- This shaft carries the drive wheel of a handheld belt sander and is turned by a bevel gear at up to 3200 rpm.
- Heights in mm from the ball bearing's lower face, up positive.
- Ball bearing 12 x 32 x 10: 0 to 10.
- Crown gear, 12 bore: 10 to 26, with a 4 x 4 x 10 key centred at 18.5 and a 12 mm shaft circlip above.
- Needle bearing without inner ring, for an 8 mm journal: needles from 33.3 to 40.5, closed end at 41.1.
- Spacer ring, 14.5 bore, 29 outside: -22.5 to -18.5. The wheel tightens against it.
- Wheel: M14 x 2 left-hand thread, 20 deep from -22.5.
- Belt load 200 N sideways at -44.5. Torque 2.5 N m running, 20 N m when the wheel is unscrewed with the gear locked.
- Room below the bearing: 27 across, inside a circlip.
- Gear grease above, steel dust below. 4,000 a year.

The needles roll directly on the 8 mm journal, so it must be hard, while the thread should stay tough. 16MnCr5 allows both: the spindle is turned, its keyway milled, and it is case hardened above the thread only. Both journals are then ground.

The upper journal keeps its full 8 mm up to 40.5, where the needles end. If it stopped at 39.5, 1 mm of their 7.2 mm would overhang, and they would bear on the journal's edge. The 0.3 mm chamfer above ends at 40.8, which leaves 0.3 mm to the bearing's closed end.

Bearing and gear share one 12.01 mm seat and go on from the top. The bearing rests on a face 17 mm across, which touches its inner ring only. The collar below is 19 mm across, and its lower face takes the spacer ring. A 14.4 mm land, 3 mm long, centres that ring.

The belt bends the spindle most at the ball bearing: 200 N x 49.5 mm on a 12 mm section gives 58 MPa. Unscrewing the wheel twists the 11.4 mm thread relief: 16 x 20,000/(π x 11.4³) = 69 MPa. Both are low for this steel.

The keyway is 2.5 mm deep, and an 11.5 mm groove above the gear takes the circlip.

The model, in CadQuery:

```python
"""Spindle, upright along z. The ball bearing's lower face, from which the brief counts heights, is at z = -32.5 here."""

import cadquery as cq

B6201 = (12, 32, 10)
BK0810 = (8, 12, 10)
MAIN_BEARING_Z = -32.5
CROWN_TOP = -6.5
KEY_Z = -14
KEY_W = 4
KEY_L = 10
KEYWAY_SHAFT = 3.5
SHOULDER_Z = -51
NOSE_Z = -74

seat, journal = B6201[0] / 2 + 0.005, BK0810[0] / 2
spindle_profile = [
    (0, NOSE_Z), (5.7, NOSE_Z), (7, NOSE_Z + 1.3), (7, SHOULDER_Z - 6), (5.7, SHOULDER_Z - 6), (5.7, SHOULDER_Z - 3),  # M14 x 2 left-hand
    (7.2, SHOULDER_Z - 3), (7.2, SHOULDER_Z), (9.5, SHOULDER_Z), (9.5, MAIN_BEARING_Z - 1), (8.5, MAIN_BEARING_Z), (seat, MAIN_BEARING_Z),
    (seat, CROWN_TOP), (5.75, CROWN_TOP), (5.75, CROWN_TOP + 1.1), (seat, CROWN_TOP + 1.1),  # DIN 471 12
    (seat, -3), (seat - 0.5, -2), (journal, -2), (journal, 8), (journal - 0.3, 8.3), (0, 8.3),  # the needles end at z = 8
]

spindle = cq.Workplane("XZ").polyline(spindle_profile).close().revolve(360, (0, 0, 0), (0, 1, 0))

keyway = cq.Workplane("YZ", origin=(KEYWAY_SHAFT, 0, KEY_Z)).slot2D(KEY_L, KEY_W, 90).extrude(5)

result = spindle.cut(keyway)
```
